An acoustic beacon stands upright on a plastic shelf at the bow of an underwater vehicle, where slack tether can catch it. Two crossed guards arch over it; this is the upper one. Heights are from the shelf's top, on the beacon's axis.

The beacon is 42 mm across and 140 mm high. The lower guard crosses at right angles, and its highest point is at 169.5 mm. The shelf is 10 mm thick and has two 2.9 mm holes for this guard, 25 mm either side of the axis. Underneath, each hole opens into a recess 11 mm wide and 3 mm deep.

Tether drags over the top with about 10 N. Sound must pass freely. The guard stays in sea water. Quantity: 12 a year.

Sound passes a thin rod best, and a rod can be bent without tooling. I use 3 mm cold-drawn stainless steel 316, which presses into the 2.9 mm holes.

The hoop has two straight legs 50 mm apart, joined by a half circle of 25 mm radius. That leaves 2.5 mm between rod and beacon. The rod's centre line peaks at 171.5 mm, so its underside clears the lower guard by 0.5 mm.

The legs run 10 mm down, level with the shelf's underside. Their last 3 mm stand in the recesses, where push-on washers can bite on them. The rod is about 392 mm long before bending.

With 10 N at the top, in the hoop's own plane, each leg takes 5 N. The arch ties them together: it bends too, and loads one leg and lifts the other with about 17.7 N. At the shelf that leaves 5 x 171.5 - 17.7 x 25 = 415 N mm, or 157 MPa. Across that plane each leg is a plain cantilever: 5 x 171 = 860 N mm, or about 320 MPa. Annealed 316 yields at about 205 MPa, so a pull from that side would bend such a hoop for good. The rod is therefore ordered cold-drawn, with a proof strength of at least 500 MPa, over 1.5 times that stress; the size stays 3 mm. It is bent cold, since heat would soften it again.

CAD program (CadQuery, mm):

```python
"""Outer cage hoop."""

import cadquery as cq

SHELF_T = 10
CAGE_R = 25
CAGE_H = 168
CAGE_ROD = 3  # stainless steel 316, cold-drawn to a proof strength of at least 500 MPa, and bent cold
height = CAGE_H + CAGE_ROD + 0.5

path = (
    cq.Workplane("XZ")
    .moveTo(-CAGE_R, -SHELF_T)
    .lineTo(-CAGE_R, height - CAGE_R)
    .threePointArc((0, height), (CAGE_R, height - CAGE_R))
    .lineTo(CAGE_R, -SHELF_T)
)

result = (
    cq.Workplane("XY", origin=(-CAGE_R, 0, -SHELF_T))
    .circle(CAGE_ROD / 2)
    .sweep(path)
)
```
